- Free-running disc that supports a bracket on the undriven side of a robot's servo joint. Fourteen to a robot, 14,000 a year.
- Datum: the servo's rear case face; distances outward in mm.
- A boss 10 across ends at 1.8. From it a fixed stub of glass-filled nylon, 6 across, runs to 5.55. An M3 screw with a flat head, 7.5 across and 0.8 high, is tight on the stub's end.
- The bracket's cheek has its inner face at 6.7, a centre hole of 8, and four holes of 2.2 on a circle of 14. M2 tapping screws, 6 long, pass through 1.5 to 1.9 of sheet.
- The bracket slides on sideways over the finished disc, and its width scatters by a few tenths.
- It swings at up to 300 degrees a second, with up to 40 N sideways at a stall. No lubrication in service.

A small plain bearing in this number is a moulding, and acetal runs dry against the stub's nylon. The glass in it can scratch the bore, so wear is to be measured on the first robots. The disc is 20 mm across and 4.5 mm thick. Its bore is 6.3 mm, and 40 N on the 2.6 mm that bears is under 3 MPa.

The disc floats. It can slide back 0.4 mm to the boss while the bracket goes on, helped by a chamfered rim. The four screws then draw it out against the cheek. An 8 mm counterbore, 1.45 mm deep, leaves 0.3 mm under the screw's head, so the disc can also follow a wide bracket.

Four 1.6 mm holes go right through for the tapping screws. Between them the underside is cored, leaving a 1.7 mm face, so that the thick disc cools evenly and does not sink. A notch in the rim takes a blade that turns the holes under those of the cheek.

CAD program (CadQuery, mm):

```python
"""Idler. Runs on the servo's rear stub. It floats between the boss and the screw's flat head, and so takes up the clearance and scatter of a bracket's width.
z = 0 is the face that meets the cheek, 6.7 out from the servo's rear case face, and +z points outward."""

from math import radians, tan
import cadquery as cq

PILOT = 1.6
SERVO_H = 51.1
FACE = 20
BOSS_H = 1.8
STUB_D = 6
BOLT_R = 7
HORN_D, HORN_T, IDLER_PLAY, LEAD_IN = 20, 4.5, 0.3, 0.4
INDEX_W = 1.6
INDEX_DEPTH = 0.7
FORK_CLEAR = 0.4  # the idler slides back to its boss by this much while a bracket goes on, and its screws then draw it out to the cheek
HORN_FACE = FACE + BOSS_H + FORK_CLEAR + HORN_T
SHAFT_END = SERVO_H / 2
SHAFT_SINK = HORN_FACE - SHAFT_END
CHEEK_HOLE = 8
DRAFT = 1


def disc():
    """The idler's body, still without its bore: the cheek slides over its chamfer onto z = 0, and the underside is cored between the screw holes.
    A blade in the notch holds the idler's holes under those of the cheek."""
    body = (
        cq.Workplane("XZ")
        .polyline([(0, 0), (0, -HORN_T), (HORN_D / 2 - HORN_T * tan(radians(DRAFT)), -HORN_T), (HORN_D / 2, -LEAD_IN), (HORN_D / 2 - LEAD_IN, 0)])
        .close()
        .revolve(360, (0, 0, 0), (0, 1, 0))
    )
    holes = cq.Workplane("XY").polarArray(BOLT_R, 0, 360, 4).circle(PILOT / 2).extrude(-HORN_T)
    underside = cq.Workplane("XY", origin=(0, 0, -HORN_T))
    cores = underside.polarArray(BOLT_R - 0.3, 45, 360, 4).slot2D(6.2, 3.6, 90).extrude(HORN_T - 1.7, taper=2 * DRAFT)
    notch = (
        cq.Workplane("XY", origin=(0, HORN_D / 2, -HORN_T))
        .rect(INDEX_W, 2 * INDEX_DEPTH)
        .extrude(HORN_T, taper=DRAFT)
    )
    return body.cut(holes).cut(cores).cut(notch)


bore = (STUB_D + IDLER_PLAY) / 2
result = (
    disc()
    .faces(">Z")
    .workplane(origin=(0, 0, 0))
    .cboreHole(2 * bore, CHEEK_HOLE, SHAFT_SINK + IDLER_PLAY)
    .faces("<Z")
    .edges(cq.selectors.NearestToPointSelector((0, 0, -HORN_T)))
    .chamfer(LEAD_IN)
)
```
